On a camera quadcopter, four arm roots lie on a lower deck. This plate closes them in from above and carries the electronics. Positions are from the aircraft's centre, x sideways, y aft.
- Arms leave at 39 degrees to the x axis. Each brings 21 N of lift, 175 mm from the centre.
- M3 screws come up through deck and arms at (±37, ±30) and must find their thread here; no spanner reaches them later.
- Posts 7 mm across stand on top at (±23, ±45), each on an M3 screw from below.
- Two circuit boards, 50 x 48 mm, stack on M3 screws on a 30.5 mm square about the centre.
- A capacitor lies on 12 x 20 mm of tape centred at (11, 40).
- Every gram counts. 600 a year.

The plate works in bending at four corners, where each arm tries to lever it up: 21 N x 120 mm = 2.5 N m at its edge. So material goes to the corners. The outline reaches x = 46 over the arms and draws in to 33 between them.

It is routed from 3 mm phenolic laminate, which also insulates under the boards. Holes of 4.2 mm at the arm screws take press nuts, so those screws tighten from below with one key. Posts and board screws get 3.1 mm holes.

The middle carries little and is opened up: a cross of 20 x 34 and 50 x 18 mm between the board screws, and a 28 x 24 mm window in front. Behind, the window is only 16 x 22 mm and set to one side, which leaves solid plate under the capacitor's tape.

CAD program (build123d, mm):

```python
"""Middle plate."""

import math
from build123d import *

MID_T = 3
POST_X = 23
MID_POST_Y = 45
NUT_X, NUT_Y = 37, 30
M3_FIT = 3.1
CLINCH_D = 4.2
STACK = 30.5  # the 30.5 mm flight stack pattern, M3
WAIST = [(40, -44, 6), (47, -27, 5), (33, -9, 14), (33, 9, 14), (47, 27, 5), (40, 44, 6)]
MID_WINDOWS = [(-35, 28, 24), (0, 20, 34), (0, 50, 18)]
MID_HALF = [(33, -52, 6), *WAIST[1:-1], (33, 52, 6)]


def outline(corners):
    """A face from corners (x, y) or (x, y, radius)."""
    points, bends = [Vector(c[0], c[1]) for c in corners], []
    for k, corner in enumerate(corners):
        p, r = points[k], corner[2] if len(corner) > 2 else 0
        a, b = (points[k - 1] - p).normalized(), (points[(k + 1) % len(points)] - p).normalized()
        half = math.radians(a.get_angle(b)) / 2
        bends.append((p + a * (r / math.tan(half)), p + (a + b).normalized() * (r / math.sin(half) - r), p + b * (r / math.tan(half))) if r else (p, None, p))
    edges = []
    for before, (start, middle, end) in zip([bends[-1], *bends], bends):
        edges.append(Edge.make_line(before[2], start))
        if middle:
            edges.append(Edge.make_three_point_arc(start, middle, end))
    face = Face(Wire(edges))
    return face if face.normal_at().Z > 0 else -face


def both_sides(half):
    return [*half, *[(-x, *rest) for x, *rest in reversed(half)]]


def pairs(*points):
    return [(side * x, y) for x, y in points for side in (1, -1)]


def square(pitch, y=0):
    return pairs((pitch / 2, y - pitch / 2), (pitch / 2, y + pitch / 2))


MID_POSTS = pairs((POST_X, -MID_POST_Y), (POST_X, MID_POST_Y))
ARM_NUTS = pairs((NUT_X, -NUT_Y), (NUT_X, NUT_Y))

with BuildPart() as plate:
    with BuildSketch():
        add(outline(both_sides(MID_HALF)))
        with Locations(*MID_POSTS, *square(STACK)):
            Circle(M3_FIT / 2, mode=Mode.SUBTRACT)
        with Locations(*ARM_NUTS):
            Circle(CLINCH_D / 2, mode=Mode.SUBTRACT)
        for y, w, length in MID_WINDOWS:
            with Locations((0, y)):
                RectangleRounded(w, length, 3, mode=Mode.SUBTRACT)
        with Locations((-6, 35)):
            RectangleRounded(16, 22, 3, mode=Mode.SUBTRACT)  # beside the capacitor's seat
    extrude(amount=MID_T)

result = plate.part
```
